Spray tips wear and clog, so the drone's operator changes them in the field. This part holds a tip on its nozzle and is done up by hand.

Datum: the nozzle's end face, with distances measured along its axis.
- Nozzle: M18 x 1.5 outside thread for 9 mm back from the face, then a 3 mm undercut, then a 22 mm shoulder.
- On the face lies a flat seal, 15 mm across, 1.5 mm thick and 1.2 mm when squeezed.
- On the seal lies the tip's flange, 15 mm across and 2 mm thick. The tip's 12 mm body stands 13 mm out beyond it.
- The fan opens at 110° from the tip's end and must not touch this part.
- Liquid at up to 4 bar, with pesticides.
- 400 a year.

The cap must press the seal, and nothing else may stop it first. It is 13 mm deep inside. Seal and flange take up 3.2 mm, so all 9 mm of the nozzle's thread engages, six turns, and the rim still stands 2.2 mm off the shoulder.

At 4 bar the liquid pushes on the 15 mm seal with 0.4 × 177 = 71 N. The 12.3 mm hole leaves a ledge 1.35 mm wide under the flange, where this makes 1.2 MPa. Acetal bears that easily, runs well on a thread and resists the liquid.

The roof is 3 mm thick, so the tip stands 10 mm out of it and the fan opens clear.

It is turned from bar, 24 mm across and 16 mm high. A 3 mm relief under the roof, 18.6 mm wide, lets the threading tool run out and leaves 2.7 mm of wall. The outer edges are bevelled.

Twelve grooves are milled along the outside, evenly spaced, 2 mm wide and 0.8 mm deep. On a smooth cap, wet gloves slip before the seal is squeezed, so that pesticide can leak. The grooves leave 1.9 mm of wall at the relief.

The model, in build123d:

```python
"""Tip cap."""

from build123d import *

THREAD_RELIEF = 3
TIP_THREAD_D = 18
TIP_CAP_D, TIP_CAP_H, TIP_CAP_ROOF, TIP_CAP_HOLE = 24, 16, 3, 12.3
GRIPS, GRIP_W, GRIP_DEEP = 12, 2, 0.8  # grooves along the outside, for wet gloves


def half_section(points):
    """A closed outline of (diameter, z) points, to be revolved about z."""
    with BuildSketch(Plane.XZ) as section:
        with BuildLine():
            Polyline(*[(d / 2, z) for d, z in points], close=True)
        make_face()
    return section.sketch


def cap_outside(d, height, roof):
    """A screw cap's outside; z = 0 is the inside of its roof, and it opens toward -z."""
    return [(d - 1.5, roof - height), (d, roof - height + 0.75), (d, roof - 2), (d - 4, roof)]


def cap_inside(thread_d, height, roof, relief_w):
    return [(thread_d, roof - height), (thread_d, -relief_w), (thread_d + 0.6, -relief_w), (thread_d + 0.6, 0)]


with BuildPart() as cap:
    revolve(half_section([*cap_inside(TIP_THREAD_D, TIP_CAP_H, TIP_CAP_ROOF, THREAD_RELIEF)[::-1], *cap_outside(TIP_CAP_D, TIP_CAP_H, TIP_CAP_ROOF), (TIP_CAP_HOLE, TIP_CAP_ROOF), (TIP_CAP_HOLE, 0)]), axis=Axis.Z)
    with PolarLocations(TIP_CAP_D / 2, GRIPS):
        Box(2 * GRIP_DEEP, GRIP_W, 2 * TIP_CAP_H, mode=Mode.SUBTRACT)

result = cap.part
```
